Background: the brush roller of a robot vacuum cleaner is driven by a short gear train. This gear passes the motion from the reduction gear to the roller's own gear. The three shafts lie in one line; heights are from the motor's mounting face.

Requirements:
- Input: acetal teeth, module 0.6, 13 teeth, profile shift +0.3, 14.4 mm to one side, up to height 12.5 mm.
- Output: acetal gear, module 0.6, 24 teeth, shift +0.3, heights 8.5 to 12.5 mm, 17.7 mm to the other side.
- Fixed steel pin of 2 mm; end faces of the case at 3 and 12.8 mm.
- Room: radius 12 mm above height 8.2 mm, but only 3.1 mm below 8 mm, where a larger gear passes.
- The output gear takes 0.15 N·m at most and turns at 1,145 rpm.
- Yearly need: 200,000.

The two centre distances leave one answer for the teeth: 35 of module 0.6, with a shift of -0.3. Both neighbours are acetal, so I mould this gear in PA6; unlike plastics wear less on each other than acetal on acetal.

At the peak each mesh carries 0.15 / 0.0072 = 21 N. The shafts are in line, so both forces push the same way, and the pin takes 42 N. Spread over a 2 mm pin and 9.3 mm of bore, that is 2.3 MPa on average.

The teeth sit at the top of the pin, from 8.5 to 12.5 mm. A toothed disc alone would have only 4 mm of bore and would tip. A hub 5 mm across therefore reaches down to 3.2 mm, slim enough to pass the larger gear beside it.

A recess 2.4 mm deep in the upper face leaves a 1.6 mm web, so the disc has no thick core that would shrink and distort the teeth.

CAD program (FreeCAD, mm):

```python
"""Idler gear."""

import math
import FreeCAD as App
import Part
from FreeCAD import Vector

DRAFT = 0.6
WHEEL_TRAIN = [(0.5, 10, 44, 0.4), (0.6, 13, 52, 0.3), (0.8, 12, 44, 0.3)]
ROLLER_TRAIN = [WHEEL_TRAIN[0], (0.6, 13, 35, 0.3), (0.6, 35, 24, -0.3)]
THINNING = 0.05  # of each tooth, for backlash
LOW_GEARS, HIGH_GEARS, GEAR_WEB = (3.2, 7.8), (8.5, 12.5), 1.6
GEAR_PIN_D = 2


def polar(r, angle):
    return Vector(r * math.cos(math.radians(angle)), r * math.sin(math.radians(angle)), 0)


def teeth(module, count, shift, turn=0):
    """Involute teeth of 20 degrees, the first on +x."""
    pitch, alpha = module * count / 2, math.radians(20)
    base, root, tip = pitch * math.cos(alpha), pitch - module * (1.25 - shift), pitch + module * (1 + shift)
    involute = lambda a: math.tan(a) - a
    thick = module * (math.pi / 2 + 2 * shift * math.tan(alpha)) - THINNING
    half = lambda r: math.degrees(thick / 2 / pitch + involute(alpha) - involute(math.acos(min(base / r, 1))))
    foot, step = base if base > root + 0.1 else root, 360 / count
    middle = (foot + tip) / 2
    edges = []
    for k in range(count):
        a = turn + k * step
        if foot > root:
            edges.append(Part.LineSegment(polar(root, a - half(foot)), polar(foot, a - half(foot))).toShape())
        edges.append(Part.Arc(*(polar(r, a - half(r)) for r in (foot, middle, tip))).toShape())
        edges.append(Part.Arc(*(polar(tip, a + way * half(tip)) for way in (-1, 0, 1))).toShape())
        edges.append(Part.Arc(*(polar(r, a + half(r)) for r in (tip, middle, foot))).toShape())
        if foot > root:
            edges.append(Part.LineSegment(polar(foot, a + half(foot)), polar(root, a + half(foot))).toShape())
        edges.append(Part.Arc(polar(root, a + half(foot)), polar(root, a + step / 2), polar(root, a + step - half(foot))).toShape())
    return Part.Face(Part.Wire(edges))


def wheel_teeth(stage):
    """A gap faces the pinion, on -x."""
    return teeth(stage[0], stage[2], -stage[3], 180 + 180 / stage[2])


def level(shape, z):
    """Its edges that lie at this height."""
    return [e for e in shape.Edges if abs(e.CenterOfMass.z - z) < 1e-4]


def peg(d, z0, z1):
    """A boss from its root z0 down to its tip z1, where it is d across."""
    root = d / 2 + (z0 - z1) * math.tan(math.radians(DRAFT))
    return Part.makeCone(d / 2, root, z0 - z1, Vector(0, 0, z1))


def bore(d, z0, z1, mouth):
    """A hole from its chamfered mouth z0 to its floor z1, where it is d across."""
    chamfer = Part.makeCone(d / 2 + mouth, d / 2, mouth, Vector(0, 0, z0))
    return chamfer.fuse(Part.makeCylinder(d / 2, z1 - z0 - mouth, Vector(0, 0, z0 + mouth)))


def gear_wheel(stage, z0, z1, hub_d):
    """A toothed rim on a web; the web lies at the bottom."""
    wheel = wheel_teeth(stage).extrude(Vector(0, 0, z1 - z0))
    wheel.translate(Vector(0, 0, z0))
    rim_d = stage[0] * (stage[2] - 2.5 - 2 * stage[3]) - 3.2
    web = z0 + GEAR_WEB
    lean = (z1 - web) * math.tan(math.radians(DRAFT))
    pocket = Part.makeCone(rim_d / 2 - lean, rim_d / 2, z1 - web, Vector(0, 0, web))
    pocket = pocket.cut(Part.makeCone(hub_d / 2 + lean, hub_d / 2, z1 - web, Vector(0, 0, web)))
    pocket = pocket.makeFillet(GEAR_WEB / 2, level(pocket, web))
    return wheel.cut(pocket)


gear = gear_wheel(ROLLER_TRAIN[1], *HIGH_GEARS, 5)
gear = gear.fuse(peg(5, HIGH_GEARS[0], LOW_GEARS[0])).removeSplitter()
gear = gear.cut(bore(GEAR_PIN_D + 0.15, LOW_GEARS[0], HIGH_GEARS[1], mouth=0.3))

result = gear
Part.show(result)
```
